Each arm of a drone ends in a 35 mm aluminium tube, held inside the hub between two flat plates. This block supports the tube from below; an opposing half closes on it from above.

Interfaces, from the tube's axis:
- lower plate's face 20 mm below, 2 mm thick, with a 5.2 mm hole on centre and 3.4 mm holes 21.5 mm to each side;
- tube with a 5.2 mm hole straight below its axis, wall 1.2 mm or more;
- two M3 bolts from above, 21.5 mm to each side, reaching 8 mm below the axis, 1 kN each;
- M3 screws from below at the same places, reaching up to 6 mm into the block.

It takes 1.04 kN across the tube and 400 N along it, and must fix the tube's depth and roll. The opposing half meets the same tube and a plate at the same distance, with plain bolt holes. 16,000 a year of each half.

The two halves differ only in their bolt holes, so one die can make 32,000 castings a year and drilling tells them apart. That settles die casting in A380, with 1.2 degrees of draft.

The shape is a 3 mm thick saddle on a 2.4 mm web, with three round bosses. The outer two, 7.8 mm across at the split, take the screws. Each is drilled through at 2.5 mm and tapped M3 from both ends, 9 mm deep from the split and 7.5 mm from the plate. The bolt from above gets 7.7 mm of thread.

Friction alone shouldn't carry 400 N along the tube, so the middle boss ends in a 5 mm key at both ends. One stands 2 mm into the tube and the other 1.9 mm into the plate. They also set depth and roll as the tube is laid in. The half stops 0.3 mm short of the axis, so the bolts grip the tube before the halves meet.

CAD program (build123d, mm):

```python
"""Lower clamp, drawn upside down: z = 0 is the tube's axis, and z points down to the lower plate."""

import math
from build123d import *

TUBE_D = 35
CLAMP_H, CLAMP_T, CLAMP_GAP, CLAMP_BOLT, CLAMP_WALL, CLAMP_WEB, CLAMP_DRAFT = 20, 7.8, 0.3, 21.5, 3, 2.4, 1.2  # its bolts take 0.6 N m, 1 kN each
CLAMP_TAPS = (9, 7.5)  # in a lower clamp: from the split, from the plate
KEY_D = 5
KEY_H = 2
UP = (Align.CENTER, Align.CENTER, Align.MIN)
DOWN = (Align.CENTER, Align.CENTER, Align.MAX)


def clamp_casting():
    """Half of a tube clamp; the tube's axis is its x. Both halves come from one die."""
    high, seat = CLAMP_H - CLAMP_GAP, TUBE_D / 2
    foot, top = CLAMP_T / 2, CLAMP_T / 2 - high * math.tan(math.radians(CLAMP_DRAFT))
    with BuildPart() as clamp:
        with BuildSketch(Plane.XY.offset(CLAMP_GAP)):
            Rectangle(CLAMP_T - 1, 2 * CLAMP_BOLT)
        extrude(amount=high, taper=CLAMP_DRAFT)
        Cylinder(seat + CLAMP_WALL, CLAMP_T, rotation=(0, 90, 0), mode=Mode.INTERSECT)
        with BuildSketch(Plane.XY.offset(CLAMP_GAP)):
            Rectangle(CLAMP_WEB, 2 * CLAMP_BOLT)
        extrude(amount=high, taper=CLAMP_DRAFT)
        with Locations([(0, y, CLAMP_GAP) for y in (-CLAMP_BOLT, 0, CLAMP_BOLT)]):
            Cone(foot, top, high, align=UP)
        Cylinder(seat, 2 * CLAMP_T, rotation=(0, 90, 0), mode=Mode.SUBTRACT)
        add(turned([(seat - KEY_H, 0), (seat - KEY_H, KEY_D / 2 - 0.45), (seat - KEY_H + 0.4, KEY_D / 2 - 0.1), (seat, KEY_D / 2), (CLAMP_H, KEY_D / 2),
                    (CLAMP_H + KEY_H - 0.5, KEY_D / 2 - 0.05), (CLAMP_H + KEY_H - 0.1, KEY_D / 2 - 0.45), (CLAMP_H + KEY_H - 0.1, 0)], Axis.Z))
    return clamp.part


def turned(profile, axis=Axis.X):
    """A body of revolution from (station, radius) pairs."""
    with BuildPart() as body:
        with BuildSketch(Plane.XZ):
            Polygon(*(profile if axis == Axis.X else [(r, s) for s, r in profile]), align=None)
        revolve(axis=axis)
    return body.part


with BuildPart() as clamp:
    add(clamp_casting())
    with GridLocations(0, 2 * CLAMP_BOLT, 1, 2):
        Cylinder(2.5 / 2, CLAMP_H, align=UP, mode=Mode.SUBTRACT)
        for z, depth, align in zip((CLAMP_GAP, CLAMP_H), CLAMP_TAPS, (UP, DOWN)):
            with Locations((0, 0, z)):
                Cylinder(3 / 2, depth, align=align, mode=Mode.SUBTRACT)

result = clamp.part
```
